Five sliding blades divide the chamber of a small air motor. Each lives in a rotor slot 1.2 mm wide, in a rotor 13.7 mm across and turning at up to 28,800 rpm. Measured from the rotor's axis, the slot's floor lies at 1.8 mm over the middle 12 mm and rises toward both ends on a 16 mm radius, and the chamber's wall passes between 6.9 and 8.6 mm. The chamber is 27 mm long. A 1.1 mm coil spring stands at mid-length with its foot at 1.4 mm, and needs 2.5 mm when pressed most and 4.2 mm when least. Air at 5 bar, with oil mist, pushes on one side. With 1,000 motors a year, that makes 5,000 blades.

At this speed weight decides the material. A blade of phenolic laminate weighs about 0.19 g and presses on the wall with some 9 N; steel would press nearly six times harder and wear the bore. Laminate also runs well in oil mist.

The height is 5 mm. At the near wall the root then clears the floor by 0.1 mm, and at the far wall 3.25 mm is still guided in the slot. Air pushes with 0.5 x 27 x 1.75 = 23.6 N on the part that stands out, which bends the 1.14 mm section to about 3.5 MPa.

The length of 26.9 mm leaves 0.1 mm in the chamber. The tip is rounded to 1 mm radius, as the wall meets it at a changing angle.

The root follows the slot's curved ends. A notch 2.2 mm wide and 2 mm deep gives the spring its working length, with 0.5 mm corners so that a cutter can mill it from sheet.

The model, in CadQuery:

```python
"""Vane. The tip lies on the y axis and the root toward -x."""

import math

import cadquery as cq

CYLINDER_L = 27
SLOT_W = 1.2
SAW_D = 32
SAW_RUN = 12
VANE_L, VANE_H, VANE_T, VANE_TIP_R = CYLINDER_L - 0.1, 5, SLOT_W - 0.06, 1  # 1.75 stands out at most
NOTCH_W, NOTCH_H, NOTCH_R = 2.2, 2, 0.5


def saw_cut(floor):
    """The outline of a vane slot that runs along y, with its floor at x = floor."""
    return cq.Workplane("XY").center(floor + SAW_D / 2, 0).slot2D(SAW_RUN + SAW_D, SAW_D, 90)


tip_x = -VANE_TIP_R + math.sqrt(VANE_TIP_R**2 - (VANE_T / 2) ** 2)
root_x = -VANE_TIP_R - VANE_H

notch = (
    cq.Workplane("XY")
    .box(2 * NOTCH_H, NOTCH_W, 3 * VANE_T)
    .edges("|Z")
    .fillet(NOTCH_R)
    .translate((-VANE_H, 0, 0))
)

vane = (
    cq.Workplane("XZ")
    .moveTo(root_x, -VANE_T / 2)
    .lineTo(tip_x, -VANE_T / 2)
    .threePointArc((0, 0), (tip_x, VANE_T / 2))
    .lineTo(root_x, VANE_T / 2)
    .close()
    .extrude(VANE_L / 2, both=True)
    .intersect(saw_cut(-VANE_H).extrude(VANE_T, both=True))
    .cut(notch)
)

result = vane
```
